The back half of a robot dock's housing lets the works show faintly, and surrounds a base that is 416 mm wide at the joint with the front half and reaches 234 behind it. With the foot of that joint as datum, at mid-width on the floor (x right as seen from the front, y back, z up), the joint leans back 4 degrees, is 425 wide and 440 high, and a lift-off lid takes the place of the shell above z 366 from y 40 backward; inside, an upright frame 415 wide at its foot has its back at y 42, and a tank tub behind it has bosses for 2.9 mm thread-forming screws, facing back at x -100 and 80, at z 184 (y 210) and z 350 (y 224). A mains inlet of 30 x 22 faces back at x -84, z 45, an inner panel that hangs on the shell has vents round x -70, z 150 for the warm air of an 840 mm² duct, and 100,000 shells are needed a year.

I use smoked polycarbonate, 3.6 mm thick: tough, and dark enough to soften the view of the wiring. The shell is drawn backward, so its sides close in toward the rear, and its foot stands 0.6 mm off the floor at the joint and 3 mm at the back, so that the base carries the dock.

Four hollow seats, 11 mm across, reach in from the back wall to the tub's bosses. The screw heads sink into them, on 2.5 mm of material.

The sides are long and flat, so six shelves stand inside each, from the back nearly to the frame. At 1.2 mm thick at the front, with a draft of 0.6 degrees a side, they would be about 4.5 mm where they run out near the back, more than the wall, and sink marks would show on the sides. So they start at 0.8 mm and take 0.25 degrees a side, in polished slots: they end at about 2.1 mm, 60% of the wall. In front of the lid the shell stays closed over the top as a hoop, which ties both sides together at the joint.

The inlet's opening is 33 x 25 mm. Five slots of 90 x 3.5 mm make about 1,500 mm², nearly twice the duct's section, so they don't choke it.

The model, in build123d:

```python
"""Rear shell. The foot of the joint, the brief's datum, lies at y = 9 here."""

import math
from bisect import bisect
from functools import cache
from itertools import accumulate
from build123d import *

DRAFT = 0.6
DOCK_WALL = 2.5
SHELL_WALL = 3.6
CLEAR = 3.2
FAR = 600
SIDES = (1, -1)
SEAM_Y, SEAM_LEAN, SIDE_LEAN = 9, 0.07, 0.03
FRONT_LINE = Spline((SEAM_Y, 212.5, 440), (-21, 207.5, 436), (-51, 201, 428), (-81, 192, 412), (-105, 182, 383), (-119, 173, 344),
                    (-131, 162, 287), (-143, 150, 226), (-155, 136, 164), (-167, 119, 102))  # y, half width, height
FRONT_ROWS = [(p.X, SEAM_LEAN, p.Y, p.Z, 4 + 2 * ((p.X + 167) / 176) ** 1.5) for p in (FRONT_LINE @ ((k / 15) ** 1.3 * 0.999) for k in range(16))]
REAR_Y, REAR_LEAN = 248, -0.015
REAR_PLAN = Bezier((SEAM_Y, 212.5), (130, 210.5), (225, 209.5), (228, 207), (246, 196), (REAR_Y, 161))  # y, half width
REAR_ROWS = [(p.X, SEAM_LEAN + (REAR_LEAN - SEAM_LEAN) * (p.X - SEAM_Y) / (REAR_Y - SEAM_Y), p.Y, 440 - 0.74 * (212.5 - p.Y), 6) for p in (REAR_PLAN @ (k / 17) for k in range(18))]
FRAME_HALF = 207.3
LID_Y = 49
LID_Z = 366
SHELL_RIBS = (30, 78, 116, 214, 273, 307)
REAR_SEATS = {(x, z): y for x in (-100, 80) for z, y in ((184, 219), (350, 233))}  # the rear shell's screws, and where each boss meets the tank well
FRAME_BACK = 51
UNIT_Z = 25  # top of the posts under the supply, heater and pumps
BASE_UNITS = {"Power supply": (-84, 217, 52), "Water heater": (78, 217, 24), "Water pump": (138, 209, 22), "Vacuum pump": (171, 172, 20), "Dryer": (-170, 170, 24)}


def tan(angle):
    return math.tan(math.radians(angle))


def point(u, v, level, along):
    """Outlines lie in x, y for features along z; in x, z along y; in y, z along x."""
    return Vector(*{"z": (u, v, level), "y": (u, level, v), "x": (level, u, v)}[along])


def poly(*corners, r=0):
    """An outline through corners (u, v) or (u, v, radius). Called with a growth, it gives its lines and arcs."""
    spots = [Vector(*c[:2]) for c in corners]
    hand = math.copysign(1, sum(a.cross(b).Z for a, b in zip(spots, spots[1:] + spots[:1])))

    def runs(grow):
        bends = []
        for k, at in enumerate(spots):
            a, b = (at - spots[k - 1]).normalized(), (spots[(k + 1) % len(spots)] - at).normalized()
            turn = math.atan2(a.cross(b).Z, a.dot(b))
            out = Vector(a.Y + b.Y, -a.X - b.X).normalized() * hand
            at = at + out * (grow / math.cos(turn / 2))
            radius, way = corners[k][2] if len(corners[k]) > 2 else r, math.copysign(1, turn * hand)
            radius = max(radius + way * grow, 0.2) if radius else 0
            leg = radius * abs(math.tan(turn / 2))
            bends.append((at - a * leg, at - out * (way * radius * (1 / math.cos(turn / 2) - 1)), at + b * leg) if radius else (at,))
        return [run for k, bend in enumerate(bends) for run in ((bends[k - 1][-1], bend[0]), bend) if len(run) > 1]
    return runs


def rect(u0, u1, v0, v1, r=0):
    (u0, u1), (v0, v1) = sorted((u0, u1)), sorted((v0, v1))
    return poly((u0, v0), (u1, v0), (u1, v1), (u0, v1), r=r)


def about(u, v, wide, high, r=0):
    return rect(u - wide / 2, u + wide / 2, v - high / 2, v + high / 2, r)


def disc(u, v, d):
    return lambda grow: [(Vector(u, v), d / 2 + grow)]


def wire(outline, level, grow=0, along="z"):
    at, runs = lambda p: point(p.X, p.Y, level, along), outline(grow)
    if not isinstance(runs[0][1], Vector):
        return Wire.make_circle(runs[0][1], Plane(at(runs[0][0]), x_dir=point(1, 0, 0, along), z_dir=point(0, 0, 1, along)))
    return Wire([(Edge.make_line if len(run) == 2 else Edge.make_three_point_arc)(*map(at, run)) for run in runs])


def prism(outline, a, b, along="z", grow=0, draft=DRAFT, to=None, edge=0, slope=None):
    """The outline, from level a to level b, narrowing by the draft or into the outline `to`.
    slope (rate, v) leans the end, which lies at b where it passes v; edge rounds the end."""
    way = math.copysign(1, b - a)
    end = b + way * 40 * bool(slope and not to)
    if to or draft:
        body = Solid.make_loft([wire(outline, a, grow, along), wire(to or outline, end, grow - (0 if to else abs(end - a) * tan(draft)), along)], True)
    else:
        body = Solid.extrude(Face(wire(outline, a, grow, along)), point(0, 0, end - a, along))
    out = point(0, -slope[0] if slope else 0, 1, along).normalized() * way
    if slope:
        body = body.split(Plane(point(0, slope[1], b, along), z_dir=out), Keep.BOTTOM)
    if edge:
        body = body.fillet(edge, max(body.faces().filter_by(GeomType.PLANE), key=lambda f: f.normal_at().dot(out)).edges())
    return body


def rod(u, v, d, a, b, along="z"):
    return prism(disc(u, v, d), a, b, along, draft=0)


def pocket(outlines, *levels, **how):
    add([prism(o, *levels, **how) for o in (outlines if isinstance(outlines, list) else [outlines])], mode=Mode.SUBTRACT)


def rib(outline, foot, tip, along="z", draft=DRAFT):
    """A rib or boss that has this outline at its tip."""
    return prism(outline, foot, tip, along, grow=abs(tip - foot) * tan(draft), draft=draft)


def holes(spots, d, a, b, along="z"):
    add([rod(*s, d, a, b, along) for s in spots], mode=Mode.SUBTRACT)


def shell_section(y, lean, half, high, n, foot):
    """The dock's outline at y: a full arch that leans in, standing on z = foot."""
    turns = [k * math.pi / 800 for k in range(801)]
    rise = [foot + (high - foot) * (math.sin(t) ** (2 / n) if 0 < k < 800 else 0) for k, t in enumerate(turns)]
    fine = [Vector((half - SIDE_LEAN * z) * math.copysign(abs(math.cos(t)) ** (2 / n), math.cos(t)), y + lean * z, z) for t, z in zip(turns, rise)]
    run = [0, *accumulate((b - a).length for a, b in zip(fine, fine[1:]))]
    spots = [(bisect(run, s := run[-1] * k / 24) - 1, s) for k in range(1, 24)]
    points = [fine[0], *(fine[i] + (fine[i + 1] - fine[i]) * ((s - run[i]) / (run[i + 1] - run[i])) for i, s in spots), fine[-1]]
    ways = [Vector(-SIDE_LEAN, lean * way, way).normalized() * (run[-1] / 24) for way in SIDES]
    return Wire([Edge.make_spline(points, ways, parameters=list(range(25)), scale=False), Edge.make_line(points[-1], points[0])])


@cache
def shell_body(front, wall=0):
    """The front or rear half of the dock as one solid; with a wall, the room inside it."""
    rows, way, sections = (FRONT_ROWS, -1, []) if front else (REAR_ROWS, 1, [])
    for k, (y, lean, half, high, n) in enumerate(rows):
        a, b = rows[max(k - 1, 0)], rows[min(k + 1, len(rows) - 1)]
        steep = 0 if k == 0 else math.pi / 2 if k == len(rows) - 1 else sum(math.atan((a[i] - b[i]) / abs(b[0] - a[0])) for i in (2, 3)) / 2
        sections.append(shell_section(y - way * wall * math.sin(steep), lean, half - wall * math.cos(steep), high - wall * math.cos(steep), n, -1 - wall))
    return Solid.make_loft(sections)


def shell_wall(front, features=()):
    """The shell, with the ribs and bosses that stand on its inside."""
    room = shell_body(front, SHELL_WALL)
    return shell_body(front).cut(room.cut(*features) if features else room)


def lid_room(grow=0):
    return prism(poly((LID_Y, LID_Z, 12), (270, LID_Z - 3), (270, 450), (LID_Y + 6, 450)), -FAR / 2, FAR / 2, "x", grow, 0)


def back_openings():
    """The mains inlet and the exhaust vents"""
    return [about(BASE_UNITS["Power supply"][0], UNIT_Z + 20, 33, 25, 2), *(about(-70, z, 90, 3.5, 1.5) for z in range(132, 170, 9))]


@cache
def make_rear_shell():
    inner = lambda z: FRAME_HALF - SIDE_LEAN * z - 5 - 8 * (z / 350) ** 6
    # Long shelves: a small draft, in polished slots, keeps them to 60% of the wall at the back
    shelves = [rib(rect(s * inner(z), s * 225, z - 0.4, z + 0.4), 235, FRAME_BACK + 3, "y", draft=0.25) for s in SIDES for z in SHELL_RIBS]
    with BuildPart() as shell:
        add(shell_wall(False, shelves + [rib(disc(*s, 11), 250, y, "y") for s, y in REAR_SEATS.items()]))
        add([lid_room(), prism(rect(-FAR, FAR, 0, FAR), -20, 0.5, draft=0).rotate(Axis.X, DRAFT)], mode=Mode.SUBTRACT)
        pocket(back_openings(), 250, 234, "y")
        for at, y in REAR_SEATS.items():
            pocket(disc(*at, 7), 250, y + DOCK_WALL, "y")
            holes([at], CLEAR, y - 1, y + 3, "y")
    return shell.part


result = make_rear_shell()
```
